A swinging control arm needs a rigid stub on the front of a steel chassis. 150 a year, outdoors, painted with the chassis.

Measure from the chassis' front plate, which is 4 mm thick. The arm's pivot block is steel, 40 mm square in plan and 45 high with an upright bore; its rear face must stand 66 ahead of the plate, on the vehicle's centre line. The block's top is level with the underside of a 45 mm square tube that runs across the plate directly above. The arm brings up to 173 Nm into the block, about any level axis, depending on where it is swung. Water must not stay inside anything hollow.

The moment comes from any direction, so I want a closed section: it resists bending and twist alike. A piece of 40 × 50 × 2 rectangular S355 tube, sawn square to 66 mm, does it and welds straight to plate and block.

Bending along the vehicle gives 173 Nm / 4,820 mm³ = 36 MPa. With the arm out to the side the same moment twists the tube, at 173,000 / (2 × 1,824 × 2) = 24 MPa.

The joint at the block works harder, because the tube's bottom wall passes below the block and only the top and the two sides are welded to it. That leaves a channel 45 high: 173,000 / 1,875 = 92 MPa in bending, and in twist 173,000 × 34.8 / 124,800 = 48 MPa at its lower corners. S355 yields at 355 MPa, so it holds, provided that these welds go through the full 2 mm wall.

The 40 mm width matches the block. The top is level with the block's top, so it can also be welded to the cross tube above. The tube is 50 high and the block 45, which leaves a 3 mm slot open under the block. Water drains through it, so no hole is needed.

The model, in build123d:

```python
"""Arm bracket. Its z runs forward from the front face of the chassis' front plate, and its y points up; TUB_FRONT (the plate's rear face) and SHOULDER_Y (the middle of the block) count forward from the vehicle's rear axle."""

import math
from collections import namedtuple
from build123d import *

def tan(angle):
    return math.tan(math.radians(angle))


Tube = namedtuple("Tube", "section length start end holes", defaults=((0, 0), (0, 0), ()))
TUBE_CORNER = 1.5  # outside corner radius, in walls
TUB_FRONT = 800
FRONT_T = 4
SHOULDER_Y = 890
BLOCK = 40
ARM_BRACKET = Tube((BLOCK, 50, 2), SHOULDER_Y - BLOCK / 2 - TUB_FRONT - FRONT_T)  # it drains under the block
tube = ARM_BRACKET

w, h, wall = tube.section
with BuildPart() as piece:
    with BuildSketch(Plane.XY.offset(-w - h)):
        RectangleRounded(w, h, TUBE_CORNER * wall)
        RectangleRounded(w - 2 * wall, h - 2 * wall, (TUBE_CORNER - 1) * wall, mode=Mode.SUBTRACT)
    extrude(amount=tube.length + 2 * (w + h))
    for z, (mitre, bevel), keep in ((0, tube.start, Keep.TOP), (tube.length, tube.end, Keep.BOTTOM)):
        split(bisect_by=Plane((0, 0, z), z_dir=(-tan(mitre), -tan(bevel), 1)), keep=keep)
    for hole in tube.holes:
        with BuildSketch(Plane(hole.at, z_dir=hole.along)):
            Circle(hole.d / 2)
        extrude(amount=hole.depth, mode=Mode.SUBTRACT)

result = piece.part
```
